This wall closes the back of a forklift's engine bay and ties the two frame sides together. Measure y from the truck's middle, left positive, and z from the floor.

- Frame sides: inner faces at y ±392, from z 197 up. Top limit: z 1,017.
- Hood, just in front: inner faces of its flanks at y ±383, from z 930 up.
- A 25 thick tail plate meets the rear face at z 645 to 670.
- Fan air: 500 wide, z 674 to 978.
- Fan shroud: 4 thick flange in front, M6 × 16 bolts at y ±267, z 735 and 905.
- Hoses up to 52 thick at y ±320, z 705 to 900, and thin cables above them, up to z 960.
- Two 12 hoses at y −120 and −136, z 590.
- Exhaust bellows, 73 across, sloping 12° down to the rear, its middle at y 335, z 764, 4 behind the rear face, shaking a few millimetres.
- Hood hinge lugs on the front at y ±155, z 986 to 1,002; a gas spring's lug at y −364, z 773 to 789, loaded with 800 N.

Oily and hot. 150 a year.

Everything here is a hole or an edge in one plane, so a flat laser-cut plate does it, welded to both frame sides.

S355, 12 thick. The shroud's bolts reach 12 past its flange, so they fill a tapped hole through the plate and need no nuts behind the radiator.

The fan window takes the given 500 × 304. Beside it stand two windows 70 wide and equally high for hoses and cables. The 35 strips between them carry the M6 threads. Above the windows a band of 39 remains, which holds the hinge lugs.

The steering hoses get a 60 × 40 slot with round corners. The exhaust gets a 92 hole, which leaves over 5 round the sloping bellows. It breaks into the left window and leaves only 11 of plate at the frame side. That is the weakest spot, but the weld to the frame side backs it. Above z 920 the plate steps in to y ±382, 1 inside the hood's flanks.

The part in CadQuery (millimetres):

```python
"""Rear wall."""

from math import radians, sin
import cadquery as cq

SIDES = (-1, 1)
BELLY_Z = 197
SIDE_Y = 392
REAR_WALL_T = 12
FAN_WINDOW, PIPE_WINDOW, HOSE_HOLE = (250, 674, 978), (285, 355), (-128, 590)  # in the rear wall
HOOD_Z = 1020
HOOD_Y = 386
HOOD_T = 3
HOOD_R = 12
FAN_SCREWS = [(s * 267, z) for z in (735, 905) for s in SIDES]
PIPE_Y = 320
MANIFOLD = (-1080, -720, 125, 800)
EXHAUST_PATH = (82, 68, 90, 70)
EXHAUST_AT = (-1120, 185, MANIFOLD[3])
EXHAUST_SLOPE = 12
BELLOWS_L = 70
EXHAUST_Y, ELBOW_L = EXHAUST_AT[1] + sum(EXHAUST_PATH[:2]), EXHAUST_PATH[1] + EXHAUST_PATH[3]
EXHAUST_L = 2 * ELBOW_L + BELLOWS_L
EXHAUST_HOLE = 92
BELLOWS_Z = EXHAUST_AT[2] - EXHAUST_L / 2 * sin(radians(EXHAUST_SLOPE))


def left_and_right(half):
    """Corners on the +u side of a shape, followed by their mirror images."""
    return [*half, *((-u, v) for u, v in half[::-1])]


def rounded(width, height, radius, centre):
    """A cutter for a window with rounded corners in the wall."""
    return (
        cq.Workplane("YZ", origin=(0, *centre))
        .rect(width, height)
        .extrude(REAR_WALL_T, both=True)
        .edges("|X")
        .fillet(radius)
    )


top, inside, (half, sill, lintel) = HOOD_Z - HOOD_T, HOOD_Y - HOOD_T - 1, FAN_WINDOW
wall = (
    cq.Workplane("YZ")
    .polyline(left_and_right([(SIDE_Y, BELLY_Z), (SIDE_Y, 920), (inside, 920), (inside, top)]))
    .close()
    .extrude(REAR_WALL_T / 2, both=True)
    .edges("|X")
    .edges(">Z")
    .fillet(HOOD_R + 2)
)

for width, y in ((2 * half, 0), *((PIPE_WINDOW[1] - PIPE_WINDOW[0], s * PIPE_Y) for s in SIDES)):  # the fan's air, and pipes and cables beside it
    wall = wall.cut(rounded(width, lintel - sill, 20, (y, (sill + lintel) / 2)))
wall = wall.cut(rounded(60, 40, 15, HOSE_HOLE))  # the steering hoses

exhaust = (
    cq.Workplane("YZ")
    .center(EXHAUST_Y, BELLOWS_Z)
    .circle(EXHAUST_HOLE / 2)
    .extrude(REAR_WALL_T, both=True)
)
screws = cq.Workplane("YZ").pushPoints(FAN_SCREWS).circle(6 / 2).extrude(REAR_WALL_T, both=True)

result = wall.cut(exhaust).cut(screws)
```
